- Rides at the foot of a lifting ram inside a column tube and travels 80 mm with it.
- Stops the ram turning: 4.7 N m at the heaviest corner load.
- Meets the hard stops, 2 mm beyond each end of the stroke, with up to 5.3 kN, the product's four rams arriving together. The lower stop is a ring 64 to 76 mm across, the upper one a shoulder of 71 mm bore.
- Tube bore 76 mm, with one slot 14 mm wide through its wall.
- Inductive switches sense it from a flat 43 mm off the axis, at about 1 mm.
- Sits under a ball nut's flange, 62 mm across with flats at 48. Six M6 screws on a 51 mm circle, at 0, 45, 135, 180, 225 and 315° from the slot, clamp nut and ram.
- A 25 mm screw turns through its middle.
- Light grease, indoors; 1,200 a year.

One flat plate can guide, stop and signal. The switches sense steel best, so it is 6 mm S235, laser-cut, tumbled and zinc plated.

The disc is 75 mm across: 0.5 mm clear of the bore all round, and wide enough to overlap both stops. At the upper one the screws' heads hold the plate. Beside the nut's flats a quarter of the 5.3 kN acts 15 mm beyond the nearest two screws, where 53 mm of plate remain: 1,325 × 15/(53 × 6²/6) = 63 MPa.

A tongue 13.6 mm wide runs in the slot with 0.4 mm of play. It reaches 42 mm from the axis, which leaves the switches their 1 mm. Its side carries 4,700/40 = 118 N.

The 30 mm hole clears the screw by 2.5 mm all round. Six 6.6 mm holes follow the nut's pattern, so the plate needs no screws of its own.

CAD program (build123d, mm):

```python
"""Guide plate. Its tongue keeps the ram from turning and trips the switches; its rim is the hard stop at both ends."""

import math
from build123d import *

def sin(a):
    return math.sin(math.radians(a))


def cos(a):
    return math.cos(math.radians(a))


CLEAR = {3: 3.4, 4: 4.5, 5: 5.5, 6: 6.6, 8: 9, 10: 11, 12: 13.5}
TUBE_FLAT = (43, 36, 235)
GUIDE_T = 6
GUIDE_D = 75
GUIDE_BORE = 30
SLOT_W = 14
TONGUE_PLAY = 0.4
NUT_PCD = 51
NUT_ANGLES = (0, 45, 135, 180, 225, 315)


def holes(points, d):
    """Round holes in the sketch in hand."""
    with Locations(*points):
        Circle(d / 2, mode=Mode.SUBTRACT)


NUT_SCREWS = [(NUT_PCD / 2 * cos(a), NUT_PCD / 2 * sin(a)) for a in NUT_ANGLES]

with BuildPart() as guide:
    with BuildSketch() as plan:
        Circle(GUIDE_D / 2)
        Rectangle(TUBE_FLAT[0] - 1, SLOT_W - TONGUE_PLAY, align=(Align.MIN, Align.CENTER))
        fillet(plan.vertices().group_by(Axis.X)[-1], 1)
        holes([(0, 0)], GUIDE_BORE)
        holes(NUT_SCREWS, CLEAR[6])
    extrude(amount=GUIDE_T)

result = guide.part
```
